A robot's gripper holds parts between two long rods. This part fixes the one that does not move to the underside of the gripper's box-shaped body. Take the tool axis as y = z = 0, with y along the stroke.

- Body: 80 mm wide, ending at y = 48. Its side walls are 8 mm thick, with M4 threads at y = −32 and 28, z = ±36.
- Rod: 19 mm in diameter, held by an M10 stud at y = 15, z = 0. It stands square to the body.
- Gripping presses the rod with 70 N along y, 482 mm below its root.
- The other rod's slide passes just under the body and comes as near as y = −58.
- The body's opening should be covered round the rod.
- The yearly quantity is 400.

The rod is a long lever: 70 N at about 490 mm bends this plate with 34 N m. I take 9.53 mm 6061-T6 plate, laser-cut to 88 × 80 mm, then drill, tap and paint it. Across the M10 hole the section sees about 32 MPa even if it takes the whole moment.

The thickness also has to hold the stud. It gives an M10 thread just over six turns, with no boss or nut inside the body, where there is no need to reach afterwards.

The four M4 screws stand in the body's walls, 60 mm apart along the stroke. Each takes roughly 290 N from the rod's moment, so M4 is enough.

The plate ends flush with the body at y = 48 and at both sides. Toward the slide it stops at y = −40, which leaves 18 mm at the end of the stroke.

The model, in CadQuery:

```python
"""Finger plate, drawn flat: x and y here are the brief's y and z; z = 0 lies against the body, and z points down the rod."""

import cadquery as cq

CLEAR = {3: 3.4, 4: 4.5, 5: 5.5, 6: 6.6, 8: 9, 10: 11, 16: 18}

GRIPPER_LEFT = 48
GRIPPER_HALF = 40
FIXED_Y = 15
ROD_THREAD = 10
FINGER_PLATE_T = 9.53
FINGER_PLATE_SPOTS = [(y, z) for y in (-32, 28) for z in (-36, 36)]

result = (
    cq.Workplane("XY")
    .center((GRIPPER_LEFT - 40) / 2, 0)
    .rect(GRIPPER_LEFT + 40, 2 * GRIPPER_HALF)
    .extrude(FINGER_PLATE_T)
    .edges("|Z")
    .fillet(4)
    .faces(">Z")
    .workplane(origin=(0, 0, FINGER_PLATE_T))
    .pushPoints([(FIXED_Y, 0)])
    .hole(ROD_THREAD)
    .pushPoints(FINGER_PLATE_SPOTS)
    .hole(CLEAR[4])
)
```
